Inside a porcelain fuse housing, a ring-shaped spring contact must be joined to a terminal in the side wall. The joint carries 100 A and also supports the contact.

Take the housing's axis and the contact's seat plane as datum. The contact has four 4.5 mm holes on a 22 mm radius, on the diagonals. Its M4 screws come from above and reach 3.6 mm below the seat. A moulded spigot, 35.8 mm across, comes up from below to 1 mm under the seat and must be held concentric. A fuse carrier passes through it.

The terminal's face is 37 mm from the axis, with its M8 socket 20 mm below the seat. The bolt goes in from the axis side at 12 N m. The porcelain bore is 82 mm wide. Below the spigot the moulding flares, and reaches 27 mm from the axis at 31 mm below the seat. Make 20,000 a year.

One bent strip does the whole job. It is stamped from 4 mm copper, bent once, tapped and tinned. A separate busbar would add a joint that heats.

The top is a 54 mm square with 12 mm corners. Its corners reach 33 mm from the axis, clear of the 41 mm wall. A 36 mm hole takes the spigot with a 0.1 mm glue line. Beside the hole, two flanks of 9 by 4 mm remain, 72 mm² together, so even the full 100 A makes only 1.4 A/mm². The M4 holes are tapped in the plate, whose thickness covers the screws' 3.6 mm.

A 22 mm wide leg turns down with a 4 mm inside radius. Its outer face lies at 37 mm, flat on the terminal, and a 9 mm hole clears the M8 bolt. The leg ends 31 mm down, where its inner face is nearly 6 mm further out than the flare.

CAD program (build123d, mm):

```python
"""Connection plate. Joins the lower contact to the side terminal; z = 0 is its top."""

from math import cos, radians, sin
from build123d import *

GLUE = 0.2  # on the diameter, for an epoxy line of 0.1
SIDE_Z = 84
SPIGOT_D = 35.8
SIDE_FACE = 37  # axis to the side terminal's face
M8_CLEAR = 9
M4 = 4
PLATE_Z, PLATE_T, PLATE_W, PLATE_CORNER, PLATE_BEND_R, LEG_W, LEG_ROOT_R = 104, 4, 54, 12, 4, 22, 2
PLATE_HOLE, SCREW_R = SPIGOT_D + GLUE, 22
SCREWS = [(SCREW_R * cos(radians(a)), SCREW_R * sin(radians(a))) for a in range(45, 360, 90)]


def bent(start, heading, steps, thickness):
    """The section of a bent strip; its middle line runs through (straight, angle, inner radius) steps."""
    with BuildSketch() as strip:
        with BuildLine():
            at, way = Vector(start), Vector(heading)
            for straight, angle, radius in steps:
                if straight:
                    at = Line(at, at + way * straight) @ 1
                if angle:
                    arc = JernArc(at, way, radius + thickness / 2, angle)
                    at, way = arc @ 1, arc % 1
        trace(line_width=thickness)
    return strip.sketch


bend_h, drop = PLATE_T + PLATE_BEND_R, PLATE_Z - SIDE_Z
with BuildPart() as plate:
    with BuildSketch(Plane.XZ):
        add(bent((0, -PLATE_T / 2), (-1, 0), [(SIDE_FACE - bend_h, 90, PLATE_BEND_R), (drop - bend_h, 0, 0)], PLATE_T))
    extrude(amount=LEG_W / 2, both=True)
    with BuildSketch():
        RectangleRounded(PLATE_W, PLATE_W, PLATE_CORNER)
    extrude(amount=-PLATE_T)
    fillet(plate.edges().filter_by(Axis.Z).sort_by_distance((-PLATE_W / 2, 0, 0))[:2], LEG_ROOT_R)
    Hole(PLATE_HOLE / 2)
    with Locations(*SCREWS):
        Hole(M4 / 2)
    for d, mode in ((LEG_W, Mode.ADD), (M8_CLEAR, Mode.SUBTRACT)):
        with BuildSketch(Plane.YZ.offset(-SIDE_FACE)), Locations((0, -drop)):
            Circle(d / 2)
        extrude(amount=PLATE_T, mode=mode)

result = plate.part
```
